Each finger of a prosthetic hand is closed by a small screw, which I'd like you to design. Distances run from the end face of its housing toward the finger.

- **Motor:** 52 mN m through a 3 mm shaft with flats 1.45 mm apart, reaching 0.4 mm past the face.
- **Rear ball bearing, 4 x 7 x 2:** from 1.25 mm behind the face to 0.75 mm ahead.
- **Bronze washer,** 5.4 mm bore: up to 1.05 mm. It takes pushes toward the motor, up to 710 N in a knock.
- **Thrust bearing, 5 x 10 x 4:** 2.1 to 6.1 mm. It takes the pull toward the finger.
- **Front ball bearing, 4 x 7 x 2:** 6.3 to 8.3 mm, fitted from the finger's end.
- **Nut:** M4 x 0.7, 7 mm long; its centre travels from 12.2 to 20.5 mm.
- **Finger's cross pin:** comes to 23.7 mm, across the axis.

Pull: 149 N in use, 460 N held still, 710 N in a knock. The screw must not drift when unpowered. Greased, unsealed. 800 a year.

Everything sits on one axis, so I turn journals, collar and thread in one chucking from 420 stainless, which resists damp and hardens. It is tempered tough, to 34 HRC, and the seats are ground.

A 9 mm collar, 1 mm thick, lies between washer and thrust bearing with 0.05 mm of play, and passes a pull to the bearing and a push to the washer. The journals are 4.005 mm for a light press, with a lead-in and a shoulder for each inner ring. The thread's crests are held to 3.96 mm, so the front bearing slides over them.

The thread runs from 9.7 to 23.5 mm. That clears the cross pin by 0.2 mm and keeps at least 6 mm of the nut engaged at both ends. The weakest section is the 3 mm relief behind the thread: 710 N / 7.1 mm² = 100 MPa.

A slot 1.5 mm wide and 2 mm deep takes the motor's flats. M4's standard pitch gives a lead angle of only 3.6°, which keeps the load from turning the screw.

The model, in FreeCAD:

```python
"""Lead screw. z runs from the housing's end face toward the motor, so places toward the finger are negative.

Only HOUSING_END and SCREW_TIP are counted from the knuckle's axis, positive toward the fingertip.
"""

import FreeCAD as App
import Part
from FreeCAD import Vector

SCREW_TIP = -4.8
CREST_D = 3.96
HOUSING_END = -28.3
BEARING = (4, 7, 2)
SCREW_THRUST = (5, 10, 4)
RING_GRIP = 0.005
LEAD_IN = 0.3
END_FLOAT = 0.05
RING_GAP = 0.2
JOURNAL = BEARING[0] + RING_GRIP
RING_SHOULDERS = (4.8, 6)
SCREW_COLLAR = (9, 1)
SPACER = (5.4, 9.8, 0.3)  # bronze washer that the collar pushes on: bore, outer diameter, thickness
SPIGOT = 0.8
REAR_BEARING, FLANGE_FLOOR = END_FLOAT - SPIGOT, 1.6
TANG, TANG_DEPTH, SHAFT_END = 1.5, 2, FLANGE_FLOOR - 0.15
SCREW_SEAT = SPIGOT + SPACER[2] + SCREW_COLLAR[1]


def turned(*profile):
    """Revolves a profile of (diameter, z) about z."""
    points = [Vector(d / 2, 0, z) for d, z in profile]
    section = Part.Face(Part.makePolygon(points + points[:1]))
    return section.revolve(Vector(0, 0, 0), Vector(0, 0, 1), 360)


def lead_screw_levels():
    """The rear of the collar, the shoulder of the front bearing, the two ends of the thread's relief, and the tip."""
    shoulder = -SCREW_SEAT - SCREW_THRUST[2] - RING_GAP
    relief = shoulder - BEARING[2] - LEAD_IN
    return SCREW_COLLAR[1] - SCREW_SEAT, shoulder, relief, relief - 1.1, HOUSING_END - SCREW_TIP


def lead_screw_profile():
    """Each inner ring is pressed over a lead-in up to a shoulder of its own."""
    (collar, shoulder, relief, start, tip), step, seat = lead_screw_levels(), RING_SHOULDERS[0], SCREW_THRUST[0]
    return ((JOURNAL - 0.4, SHAFT_END), (JOURNAL, SHAFT_END - 0.2), (JOURNAL, REAR_BEARING), (step, REAR_BEARING), (step, collar), (SCREW_COLLAR[0], collar),
            (SCREW_COLLAR[0], -SCREW_SEAT), (seat, -SCREW_SEAT), (seat, shoulder + LEAD_IN), (step, shoulder), (JOURNAL, shoulder), (JOURNAL, relief + LEAD_IN),
            (JOURNAL - 0.2, relief), (3, relief), (3, start), (CREST_D, start), (CREST_D, tip + 0.5), (3, tip))


profile = lead_screw_profile()
screw = turned((0, profile[0][1]), *profile, (0, profile[-1][1]))
slot = Part.makeBox(6, TANG, TANG_DEPTH, Vector(-3, -TANG / 2, SHAFT_END - TANG_DEPTH))  # takes the flats of the motor shaft

result = screw.cut(slot)
Part.show(result)
```
